In the truck's latching beam, a lock bolt crosses a latch rod and bars it unless the truck is in the right place. One block must guide both. It is needed left and right, and I'd like a single piece for both; that makes 2,400 a year.

The axes cross at zero. The bolt, 14 in diameter, slides fore and aft (y); the rod, 8 in diameter, slides sideways (x, outward positive). Where it bars the rod, the bolt ends at y 6 and its 9.5 cross hole lies at y −6. The beam's inner face is at y 13.5. The rod's return spring, 11.5 outside, ends at x 13.5. The bolt's spring, 16.8 outside, presses forward at y −6.5. A pawl slides over the block with its underside at z 10.3 and needs support there. A guide bar stands at x −24, and the beam's flanges at z ±19.5.

Someone may pull the barred handle with 300 N.

Two crossed bores in a solid block are the simplest guide. It is sawn from bright mild-steel flat bar and welded to the beam, then plated with it.

The spring seats and the beam fix three faces: y −6.5 and 13.5, and x 13.5. Inward I stop at x −11.5, which leaves 4.4 of steel beside the bolt and 12.5 to the guide bar. The height is 20, so the top lies 0.3 under the pawl and guides it, with 2.9 of steel over and under the bolt. Being alike above and below, the block can be turned over for the other side.

The bolt's bore is reamed to 14.2 and the rod's drilled to 8.3. Both are made in one jig, since the rod must find the bolt's cross hole. The barred bolt fills only 12.5 of its bore's length, so a 300 N pull presses it there with 300 / (14 × 12.5 − 81) = 3.2 MPa, the 81 mm² being lost to the rod's bore and the bolt's cross hole. That is still little for mild steel.

CAD program (OpenSCAD, mm):

```openscad
// Latch block. Guides the latch rod and the lock bolt, whose axes cross at its origin.

$fn = 96;

FRONT_Y = 312;
SHEET_T = 2.5;
LATCH_Y = 296;
LATCH_X = [166, 340];
RETURN_SPRING_L = 46;
LATCH_ROD_D = 8;
BOLT_X = 106.5;
BOLT_D = 14;
LATCH_BLOCK = [25, 20, 20];
BOLT_BORE = BOLT_D + 0.2;
LATCH_ROD_BORE = LATCH_ROD_D + 0.3;

width = LATCH_BLOCK[0];
depth = LATCH_BLOCK[1];
height = LATCH_BLOCK[2];
outer = LATCH_X[0] - RETURN_SPRING_L - BOLT_X;
front = FRONT_Y - SHEET_T - LATCH_Y;
eps = 0.01;

difference() {
    translate([outer - width, front - depth, -height / 2])
        cube(LATCH_BLOCK);

    // Bolt bore
    translate([0, front - depth - eps, 0])
        rotate([-90, 0, 0])
            cylinder(d = BOLT_BORE, h = depth + 2 * eps);

    // Latch rod bore
    translate([outer - width - eps, 0, 0])
        rotate([0, 90, 0])
            cylinder(d = LATCH_ROD_BORE, h = width + 2 * eps);
}
```
